- Covers the electronics of a small indoor quadcopter and holds its camera and antenna. Datum: craft's centre, level with the duct tops; y forward, z up.
- Rests on four duct lips, 45.2 mm inside and 47 mm outside, centred at x ±29.75, y ±26.75. The openings must stay clear.
- Fixed at x ±19, y 0 on posts that end at z 0, by 1.4 mm screws with 4 mm collars.
- Camera: 8.8 mm bezel with a 10 mm shoulder 1.45 mm behind its front, which lies at y 23.7, z 8.4 and looks up 10°. Its 15.2 x 10 mm rear board sits 12 mm behind the front and must be removable. Its 14 x 11 mm sensor board, centred on the lens, sits 8.3 mm behind the front.
- Antenna sleeve: 2.8 mm diameter, 13 mm long, from y -13.5, z 3.4, rising rearward at 33.5°.
- Height available: 18 mm.
- A hard landing loads the camera with 0.7 N. The electronics need air.
- 50,000 a year.

The canopy has to sit between four open ducts, so its rim is a four-pointed star, 50.6 mm wide and 61.4 mm long. Its edges run 23.1 mm from the rotor axes: on the lips, yet 0.5 mm clear of the openings.

I mould it in ABS with a 0.95 mm shell, which is light and springy enough for snap arms. Two arms, 0.9 mm thick and 3.2 mm wide, hang from the roof. Each has a ledge under the camera's rear board and a barb that overlaps it by 0.5 mm from behind. The lens's shoulder bears on the nose round a 9.05 mm hole, the only feature that needs a slide. Windows over the barbs let a blade free the camera.

A 2.85 mm trough with a bridge and an end stop locates the antenna. The screws sit in 4.6 mm wells, which want a slim driver. Six slots in the roof let air through, and their sides lean 3° so that the mould can shut there.

The model, in CadQuery:

```python
"""Canopy."""

from math import cos, hypot, pi, radians, sin, tan
import cadquery as cq

HEIGHT = 46
DRAFT, SHUT_DRAFT = 0.6, 3  # on walls, and round openings where steel shuts on steel
ON_BASE = (True, True, False)
MOTOR_X, MOTOR_Y = 29.75, 26.75
LIP_Z = 28
LEAD_IN = 0.3
BOSS_R = 19
SHELL = 0.95
SHELL_DRAFT = 2
RIM_R, NOSE_Y, LOBE_X, TAIL_Y = 23.1, 24.8, 25.3, -36.6
RIM_CORNER, NOSE_BLEND = 1.1, 1.2
HOOD_ROWS = [  # y, half width, height, fullness
    (27, 6.3, 14.2, 3.8),
    (23, 6.7, 15.8, 3.8),
    (19, 7.7, 16.9, 3.6),
    (15, 9.5, 17.5, 3.2),
    (10, 11.9, 17.8, 2.7),
    (5, 13, 18, 2.4),
    (0, 13.3, 17.3, 2.3),
    (-5, 13, 15.7, 2.2),
    (-10, 11.8, 13.4, 2.2),
    (-15, 9.4, 11.1, 2.3),
    (-20, 7.3, 9.2, 2.5),
    (-25, 6.6, 7.7, 2.7),
    (-29, 6.1, 6.5, 2.5),
    (-32, 5.2, 5.3, 2.3),
    (-34, 4, 4.2, 2.2),
    (-35.3, 2.7, 3.1, 2.2),
    (-36.2, 1.2, 1.8, 2.2),
]
WING_ROWS = [  # x, half width, height, fullness
    (5, 11.6, 12, 2.2),
    (9, 11.4, 10, 2.2),
    (12.5, 10.2, 7.8, 2.2),
    (16, 7.7, 5.3, 2.3),
    (19, 5.9, 3.3, 2.2),
    (22, 4.6, 1.8, 2.2),
    (25, 3.4, 0.7, 2.4),
]
SPINE_ROWS = [  # y, half width, height, fullness
    (6, 2.4, 16.4, 4),
    (1, 3.2, 17.7, 4),
    (-4, 3.6, 17.9, 4),
    (-9, 3.6, 17.6, 4),
    (-14, 3.4, 17.1, 4),
    (-17, 3.2, 16.7, 4),
]
SPINE_END_AT, SPINE_END_T, SPINE_END_LEAN = (0, -12.5, 14.4), 1.2, 12
POD_D, POD_BORE, POD_BLEND = 4.8, 2.85, 1.5  # a raked trough cradles the antenna's sleeve
POD_FRONT, POD_BRIDGE_Y, POD_BRIDGE_L = -12.7, -17.5, 2.8  # a bridge holds it down, with a window under it
POD_NOTCH = (2.1, 0.6)  # in the end wall that stops the sleeve, for the antenna's lead and plug
WELL_D, SCREW_HOLE_D = 4.6, 1.8
VENT_X, VENT_YS, VENT_L, VENT_W, VENT_FLOOR = 6.4, (0, -2.8, -5.6), 3.4, 1.1, 9
CHEEK_Y, CHEEK_T, CHEEK_L, CHEEK_Z = 15, 0.9, 4, 2  # guides for the camera
HOOK_Y, HOOK_Z, HOOK_W, HOOK_T = 11.3, 0.9, 3.2, 0.9  # two arms hang from the roof and cradle the transmitter's lower corners
BARB, BARB_H, BARB_LEAD, HOOK_PLAY, CATCH_PLAY = 0.55, 3, 25, 0.05, 0.15  # a ledge under the board, and a square catch with a ramp behind it
HOOK_WINDOW = 1.4  # in the roof over each barb; a blade through it frees the camera
CAMERA_Y, CAMERA_Z, CAMERA_TILT = 23.7, 36.4, 10  # height and tilt
BEZEL_D = 8.8
BEZEL_L = 1.45
LENS_D = 10
LENS_L = 2.8
SENSOR_AT = 8.3
TRANSMITTER_AT, TRANSMITTER_W, TRANSMITTER_H = 12, 15.2, 10  # its top is level with the sensor board's
MODULE_W = 14
MODULE_H = 11
MODULE_T = 0.8
WINDOW_PLAY = 0.25
ANTENNA_Y, ANTENNA_Z, ANTENNA_RAKE = -13.5, 31.4, 33.5  # its foot; it stands steeper still as the nose dips in flight
SLEEVE_L = 13
LENS_IN_CANOPY = cq.Location((0, CAMERA_Y, CAMERA_Z - LIP_Z), (1, 0, 0), CAMERA_TILT - 90)
ANTENNA_IN_CANOPY = cq.Location((0, ANTENNA_Y, ANTENNA_Z - LIP_Z), (1, 0, 0), 90 - ANTENNA_RAKE)
SPINE_END = cq.Location(SPINE_END_AT, (1, 0, 0), 90 - SPINE_END_LEAN)
WINDOW_IN_CANOPY = LENS_IN_CANOPY * cq.Location((0, 0, SHELL / 2 - BEZEL_L), (1, 0, 0), -CAMERA_TILT)


def arch(plane, half, high, fullness, foot):
    """A drafted, rounded section that stands on z = -foot."""
    lean, steps = tan(radians(SHELL_DRAFT)), 12
    turns = [pi * (0.5 - 0.5 * cos(pi * k / steps)) * 0.35 + pi * k / steps * 0.65 for k in range(steps + 1)]
    points = []
    for turn in turns:
        reach = (abs(cos(turn)) ** fullness + abs(sin(turn)) ** fullness) ** (-1 / fullness)
        z = (high + foot) * reach * sin(turn)
        points.append((reach * cos(turn) * (half - lean * z), z - foot))
    return cq.Workplane(plane).spline(points, tangents=[(-lean, 1), (-lean, -1)]).close().val()


def swell(rows, along, wall=0):
    """A body lofted through arches along "x", "-x" or "y"; with a wall, the room inside it."""
    way = {"x": cq.Vector(1, 0, 0), "-x": cq.Vector(-1, 0, 0), "y": cq.Vector(0, 1, 0)}[along]
    sections = []
    for k, (at, half, high, fullness) in enumerate(rows):
        before, after = rows[max(k - 1, 0)], rows[min(k + 1, len(rows) - 1)]
        side, top = (wall * hypot(1, (after[i] - before[i]) / (after[0] - before[0])) for i in (1, 2))
        plane = cq.Plane(origin=way * at, xDir=cq.Vector(0, 0, 1).cross(way), normal=way)
        sections.append(arch(plane, half - side, high - top, fullness, 0.2 if wall else 0.1))
    return cq.Workplane(obj=cq.Solid.makeLoft(sections))


def beyond(place, depth):
    """All that lies outside the nose or the spine's end, from that depth on."""
    block = cq.Workplane().box(HEIGHT, HEIGHT, LENS_D, centered=ON_BASE)
    return block.val().moved(place * cq.Location((0, 0, -depth)))


def flared(length, width, height, draft):
    """A block on z = 0 that widens upward from length x width, with sharp corners."""
    grow = 2 * height * tan(radians(draft))
    roof = cq.Plane(origin=(0, 0, height), xDir=(1, 0, 0), normal=(0, 0, -1))
    return cq.Workplane(roof).rect(length + grow, width + grow).extrude(height, taper=draft)


def wells(radius, z):
    """Two cones round the screws, from that height up."""
    cone = cq.Solid.makeCone(radius, radius + LEAD_IN, HOOD_ROWS[0][2], cq.Vector(BOSS_R, 0, z))
    return cq.Workplane(obj=cone).mirror("YZ", union=True)


def canopy_rim():
    """The rim, seen from below: a star between the four ducts, with a round tail."""
    ducts = cq.Workplane().rarray(2 * MOTOR_X, 2 * MOTOR_Y, 2, 2).circle(RIM_R).extrude(SHELL)
    tail = (
        cq.Workplane(origin=(0, -MOTOR_Y, 0))
        .ellipseArc(MOTOR_X - RIM_R, -MOTOR_Y - TAIL_Y, 180, 360, startAtCurrent=False)
        .close()
        .extrude(SHELL)
    )
    return (
        cq.Workplane(origin=(0, (NOSE_Y - MOTOR_Y) / 2, 0))
        .rect(2 * LOBE_X, NOSE_Y + MOTOR_Y)
        .extrude(SHELL)
        .cut(ducts)
        .edges("|Z")
        .filter(lambda e: e.Center().y > -BOSS_R)
        .fillet(RIM_CORNER)
        .union(tail)
    )


def pod_keel():
    """What hangs from the roof round the antenna's sleeve."""
    foot = [
        (ANTENNA_IN_CANOPY * cq.Location((0, side * POD_D / 2, along))).toTuple()[0][1:]
        for side, along in ((-1, SLEEVE_L), (-1, -SHELL), (1, -SHELL))
    ]
    top, lean = HEIGHT - LIP_Z, tan(radians(DRAFT))
    return (
        cq.Workplane("YZ")
        .polyline([*foot, (foot[-1][0] + top * lean, top), (foot[0][0], top)])
        .close()
        .extrude(POD_D, both=True)
        .intersect(flared(POD_D, -2 * TAIL_Y, top, DRAFT))
        .edges()
        .filter(lambda e: e.Length() > SLEEVE_L and e.Center().z < top / 3)
        .fillet(POD_BLEND)
    )


def pod_channel(way, depth):
    """The room for the antenna's sleeve, open upward (way 1) or downward (-1)."""
    r, flare = POD_BORE / 2, depth * tan(radians(2 * DRAFT))
    return (
        cq.Workplane(cq.Plane(ANTENNA_IN_CANOPY))
        .moveTo(-r, 0)
        .threePointArc((0, -way * r), (r, 0))
        .lineTo(r + flare, way * depth)
        .lineTo(-r - flare, way * depth)
        .close()
        .extrude(SLEEVE_L)
    )


def pod_bridge():
    """The stretch of the trough that is roofed, up to the roof's top."""
    above = cq.Workplane().box(HEIGHT, HEIGHT, HEIGHT, centered=(True, False, True))
    return (
        cq.Workplane(origin=(0, POD_BRIDGE_Y, 0))
        .rect(2 * POD_D, POD_BRIDGE_L)
        .extrude(SLEEVE_L, taper=SHUT_DRAFT)
        .cut(above.val().moved(ANTENNA_IN_CANOPY * cq.Location((0, POD_D / 2, 0))))
    )


def hook_columns():
    """Both snap arms with the room of their windows, drafted up through the roof."""
    x = (TRANSMITTER_W + 2 * HOOK_PLAY + HOOK_T - HOOK_WINDOW) / 2
    return (
        flared(HOOK_T + HOOK_WINDOW, HOOK_W, HEIGHT - LIP_Z, SHUT_DRAFT)
        .translate((x, HOOK_Y, HOOK_Z))
        .mirror("YZ", union=True)
    )


def hook_windows():
    """The openings that run down the inner face of each arm, less its barb, which is notched for the transmitter's corner."""
    face, lean = TRANSMITTER_W / 2 + HOOK_PLAY, tan(radians(SHUT_DRAFT))
    corner = LENS_IN_CANOPY * cq.Location(
        (0, TRANSMITTER_H - MODULE_H / 2 + HOOK_PLAY, -TRANSMITTER_AT - MODULE_T - CATCH_PLAY)
    )
    ramp_y, rise = HOOK_Y - HOOK_W / 2 + LEAD_IN / 2, HEIGHT - LIP_Z
    transmitter = cq.Workplane().box(2 * TRANSMITTER_W, TRANSMITTER_H, SENSOR_AT, centered=ON_BASE)
    barbs = (
        cq.Workplane(origin=(0, 0, HOOK_Z))
        .polyline([
            (face + BARB, ramp_y - BARB / tan(radians(BARB_LEAD))),
            (face + BARB, HOOK_Y + HOOK_W),
            (face - BARB, HOOK_Y + HOOK_W),
            (face - BARB, ramp_y + BARB / tan(radians(BARB_LEAD))),
        ])
        .close()
        .extrude(BARB_H, taper=DRAFT)
        .mirror("YZ", union=True)
        .cut(transmitter.val().moved(corner * cq.Location((0, -TRANSMITTER_H / 2, 0))))
    )
    return (
        cq.Workplane("XZ")
        .polyline([
            (-face, HOOK_Z),
            (face, HOOK_Z),
            (face + rise * lean, HOOK_Z + rise),
            (-face - rise * lean, HOOK_Z + rise),
        ])
        .close()
        .extrude(NOSE_Y, both=True)
        .intersect(hook_columns())
        .cut(barbs)
    )


def canopy_skin():
    """The canopy as a solid: hood, two wings and spine on a flat rim."""
    spine = swell(SPINE_ROWS, "y").cut(beyond(SPINE_END, 0))
    return (
        swell(HOOD_ROWS, "y")
        .cut(beyond(LENS_IN_CANOPY, BEZEL_L - SHELL))
        .faces(">Y")
        .edges("not <Z")
        .fillet(NOSE_BLEND)
        .union(swell(WING_ROWS, "x"))
        .union(swell(WING_ROWS, "-x"))
        .union(spine)
        .intersect(cq.Workplane().box(2 * HEIGHT, 2 * HEIGHT, HEIGHT, centered=ON_BASE))
        .union(canopy_rim())
    )


def canopy_room():
    """The hollow under the canopy, less the two screw wells, the camera's guides and hooks, and the keel round the antenna's trough."""
    spine = swell(SPINE_ROWS, "y", SHELL).cut(beyond(SPINE_END, SPINE_END_T))
    cheeks = (
        flared(CHEEK_L, CHEEK_T, HOOD_ROWS[0][2], DRAFT / 2)
        .translate(((MODULE_W + WINDOW_PLAY + CHEEK_L) / 2, CHEEK_Y, CHEEK_Z))
        .mirror("YZ", union=True)
    )
    notch_h = POD_D / 2 + SHELL
    notch = cq.Workplane().box(POD_NOTCH[0], notch_h, 2 * SHELL)
    return (
        swell(HOOD_ROWS[:-1], "y", SHELL)
        .cut(beyond(LENS_IN_CANOPY, BEZEL_L))
        .union(swell(WING_ROWS[:-2], "x", SHELL))
        .union(swell(WING_ROWS[:-2], "-x", SHELL))
        .union(spine)
        .cut(wells(WELL_D / 2 + SHELL, 0))
        .cut(cheeks)
        .cut(hook_columns())
        .cut(pod_keel())
        .union(pod_channel(-1, POD_D / 2 + LEAD_IN).intersect(pod_bridge()))
        .union(notch.val().moved(ANTENNA_IN_CANOPY * cq.Location((0, POD_NOTCH[1] - notch_h / 2, -SHELL))))
    )


def canopy_openings():
    """Screw wells, vents, the hooks' windows and the antenna's trough, all sunk from above."""
    trough = (
        flared(2 * POD_D, 2 * SLEEVE_L, HEIGHT - LIP_Z, DRAFT)
        .translate((0, POD_FRONT - SLEEVE_L, 0))
        .intersect(pod_channel(1, SLEEVE_L))
        .cut(pod_bridge())
    )
    screw_holes = cq.Workplane().pushPoints([(BOSS_R, 0), (-BOSS_R, 0)]).circle(SCREW_HOLE_D / 2).extrude(SHELL)
    vents = (
        cq.Workplane(origin=(0, 0, VENT_FLOOR))
        .pushPoints([(side * VENT_X, y) for side in (1, -1) for y in VENT_YS])
        .slot2D(VENT_L, VENT_W)
        .extrude(HEIGHT - LIP_Z - VENT_FLOOR, taper=-SHUT_DRAFT)
    )
    return (
        trough
        .union(hook_windows())
        .union(wells(WELL_D / 2, SHELL))
        .union(screw_holes)
        .union(vents)
    )


window = (
    cq.Workplane(cq.Plane(WINDOW_IN_CANOPY))
    .circle((BEZEL_D + WINDOW_PLAY) / 2)
    .extrude(LENS_L, both=True)
)
canopy = canopy_skin().cut(canopy_room()).cut(canopy_openings()).cut(window)

result = canopy
```
